At each end of a row of three AA cells in a toy, one terminal connects a single cell to a lead. One takes a plus pole; the other has a coil spring, 4.6 mm across, soldered on for a minus pole. Both are the same part.

From the cell's axis:
- the plastic bay's roof runs from 7.35 to 8.85 mm above;
- a slot through it at the end wall is 3.6 by 0.5 mm;
- at the plus end, two ribs beside the pole leave 6.3 mm between them;
- the cell's door closes the bay 7.35 mm below.

The spring presses with about 4.6 N. The lead, a 1 mm hook-up wire, is soldered above the roof and carries up to 0.75 A. The terminal goes in from below and must stay without screws. 200,000 a year.

The end wall backs the terminal, so it needs no stiffness of its own. Sheet 0.38 mm thick slips through the 0.5 mm slot and can be bent by hand. It is stamped from DC01 steel and nickel plated, so that it takes solder and resists corrosion.

The tongue is 6 mm wide, to pass between the ribs, and reaches 5 mm below the cell's axis, which covers the pole and gives the spring a seat. At the roof it narrows to a 3.4 mm tag. The shoulders stop against the roof, and the tag passes through.

The tag stands 4 mm above the roof and is bent over by 45 degrees after fitting. That locks the terminal and leaves the tag's end raised, where a 1.2 mm hole takes the wire for soldering, away from the plastic. Corners are rounded to 0.3 mm.

The model, in CadQuery:

```python
"""End contact."""

import math
import cadquery as cq

BELLY_Z = 16.5
CELL_D = 14.3
BAY_ROOF = 32.7
BAY_WALL = 1.5
DOOR_T = 1.5
CELL_Z = BELLY_Z + DOOR_T + 0.2 + CELL_D / 2
CONTACT_T, CONTACT_W, CONTACT_LOW, CONTACT_CORNER = 0.38, 6, 5, 0.3
TAG_W, TAG_R, TAG_HOLE, TAG_HOLE_DOWN = 3.4, 0.2, 1.2, 1.7
END_TAG = (4, 45)
ROOF_TOP = BAY_ROOF + BAY_WALL - CELL_Z


def contact(tag, angle):
    """The long tag is bent over the bay's roof after fitting."""
    roof, arc = BAY_ROOF - CELL_Z, math.radians(angle) * (TAG_R + CONTACT_T / 2)
    fold_z = CONTACT_T + TAG_R
    half = [(CONTACT_W / 2, -CONTACT_LOW), (CONTACT_W / 2, roof), (TAG_W / 2, roof), (TAG_W / 2, ROOF_TOP)]
    tongue = (
        cq.Workplane("XY")
        .polyline(half + [(-x, y) for x, y in half[::-1]])
        .close()
        .extrude(CONTACT_T)
        .edges("|Z and (not >Y)")
        .fillet(CONTACT_CORNER)
    )
    bend = (
        cq.Workplane("XZ", origin=(0, ROOF_TOP, 0))
        .center(0, CONTACT_T / 2)
        .rect(TAG_W, CONTACT_T)
        .revolve(angle, (0, fold_z - CONTACT_T / 2, 0), (1, fold_z - CONTACT_T / 2, 0))
    )
    end = (
        cq.Workplane("XY", origin=(0, ROOF_TOP, 0))
        .box(TAG_W, tag - arc, CONTACT_T, centered=(True, False, False))
        .edges("|Z and >Y")
        .fillet(CONTACT_CORNER)
        .faces(">Z")
        .workplane(origin=(0, ROOF_TOP + tag - arc - TAG_HOLE_DOWN, 0))
        .hole(TAG_HOLE)  # for the wire
        .rotate((0, ROOF_TOP, fold_z), (1, ROOF_TOP, fold_z), angle)
    )
    return tongue.union(bend).union(end)


result = contact(*END_TAG)
```
